A straight cross rod joins the two cranks of a lid clamp and pushes a carrier down through two rollers. Measure from the middle of the lid. Each crank is a 3 mm plate with a 6 mm hole, its inner face at 91 mm. The rollers have 6 mm bores and bear on the carrier at about 74.5 mm. The rod is pushed in from one side during assembly, through cranks, rollers and carrier, and must then be kept from sliding out by standard 5 mm E-clips, 0.7 mm thick.

The carrier pushes back with up to 200 N, and with badly placed labware nearly all of it can fall on one roller. At the top of its swing the rod also stops the handle, by meeting two 3 mm steel flanges at 80 to 83 mm with up to 450 N on either. Production is 2,000 instruments a year, with one rod in each.

Pushing the rod in from one side rules out a head at the leading end only. One at the other end would have to be turned from thicker bar, so the rod is a plain bar with a clip at each end. The diameter is 5.9 mm, which slides through the 6 mm holes.

In use, bending is worst beside a roller that takes all 200 N. The near crank then carries 180 N at a lever of 18 mm, or 3.2 N m, and the rod sees about 160 MPa. The stop at the top is harder: 450 N at 11 mm is 5 N m, or 245 MPa. Cold-drawn 303 bar stands both and doesn't rust in the holes.

The grooves are 5 mm in diameter and 0.8 mm wide, and start 94.7 mm from the middle. The clips thus sit 0.7 mm outside the cranks and never bind them. They also lie beyond the loaded length, so the grooves don't weaken it. The rod is 195 mm long, with 0.4 mm chamfers that help it find the holes.

The model, in build123d:

```python
"""Crank rod."""

from build123d import *

SIDES = (-1, 1)
CUT = Mode.SUBTRACT
HEAVY = 3
POST_X = 92.5
ROD = 6
HOOK_X = POST_X - HEAVY / 2
CRANK_ROD = dict(d=ROD - 0.1, groove=5, width=0.8, clip=HOOK_X + HEAVY + 0.7, end=HOOK_X + HEAVY + 3.5)

r = CRANK_ROD
with BuildPart() as rod:
    Cylinder(r["d"] / 2, 2 * r["end"])
    chamfer(rod.edges().filter_by(GeomType.CIRCLE), 0.4)
    with Locations(*[(0, 0, s * (r["clip"] + r["width"] / 2)) for s in SIDES]):
        Cylinder(ROD, r["width"], mode=CUT)
        Cylinder(r["groove"] / 2, r["width"])

result = rod.part
```
